Design the top member of a glazed door that swings up on the side of a spray cabin.

- Two hinges hold it, their centres 590 mm to one side of its middle and 410 mm to the other. Each has two M5 screws, 36 mm apart, in the outer face, 20 mm below the member's top.
- Two uprights, 40 mm wide and 20 mm thick, hang from it 670 mm to each side of the middle. They carry a pane 1,430 mm wide.
- With the door raised, glass and uprights load each end with 59 Nm about the hinge line. A gas strut at each upright balances that. If one strut fails, the member must pass the load to the other end.
- Both doors of a cabin use it: 50 a year.
- Surroundings: lacquer mist, solvent wipes.

The failed strut is the case that shapes this part. Then 59 Nm has to travel along the rail as twist, and a flat bar or an angle would wind up and rack the glass. A closed tube is stiff in twist, so I take 40 × 40 × 5 mm square tube in S235. The shear stress is 59,000 / (2 × 35² × 5) = 5 MPa.

It is sawn to 1,430 mm, the width of the pane, which leaves 25 mm beyond each upright. Between its rounded edges the tube's lower side is flat for 20 mm, which seats the full thickness of an upright for welding.

The hinge screws go straight into the tube's outer wall, on its middle line. Five millimetres of wall is a full diameter of M5 thread, so there are no nuts to hold inside. The four holes are drilled and tapped in a jig, since the hinges must share one axis. Powder coat follows after welding.

The part in build123d (millimetres):

```python
"""Door rail."""

from build123d import *

LENGTH = 1800
TUBE = 90
TUBE_WALL = 5
DOOR_Y = 990
DOOR_L = 1430
DOOR_RAIL = 40
HINGE_YS = (400, LENGTH - 400)
HINGE_HOLE_Y = 18
X, Y, Z = Vector(1, 0, 0), Vector(0, 1, 0), Vector(0, 0, 1)
BASED = (Align.CENTER, Align.CENTER, Align.MIN)
SIDES = (1, -1)


def at(point, up=Z, along=None):
    """The place at a point with its z axis along `up`."""
    up = Vector(up)
    return Location(Plane(point, x_dir=along or (Y if abs(up.X) > 0.9 else X), z_dir=up))


def boss(d, points, direction, length, mode=Mode.ADD):
    with Locations(*[at(p, direction) for p in points]):
        Cylinder(d / 2, length, align=BASED, mode=mode)


def drill(d, points, direction, depth):
    boss(d, points, direction, depth, Mode.SUBTRACT)


def box_tube(w, h, wall, length, along):
    """Hollow section about the origin, w on the axis that follows `along`, h on the next."""
    with BuildSketch() as section:
        RectangleRounded(w, h, 2 * wall)
        RectangleRounded(w - 2 * wall, h - 2 * wall, wall, mode=Mode.SUBTRACT)
    plane = Plane(along * (-length / 2), x_dir=(along.Z, along.X, along.Y), z_dir=along)
    extrude(plane * section.sketch, length, dir=along)


FACE = TUBE / 2


def wall_holes(d, normal, points, half=FACE, wall=TUBE_WALL):
    """Holes through the wall of a tube that looks along `normal`; the points lie in the tube's middle plane."""
    drill(d, [Vector(p) + normal * half for p in points], -normal, wall + (1.5 if d > 20 else 0.01))


with BuildPart() as tube:
    box_tube(DOOR_RAIL, DOOR_RAIL, TUBE_WALL, DOOR_L, Y)
    wall_holes(5, X, [(0, y - DOOR_Y + s * HINGE_HOLE_Y, 0) for y in HINGE_YS for s in SIDES], DOOR_RAIL / 2)

result = tube.part
```
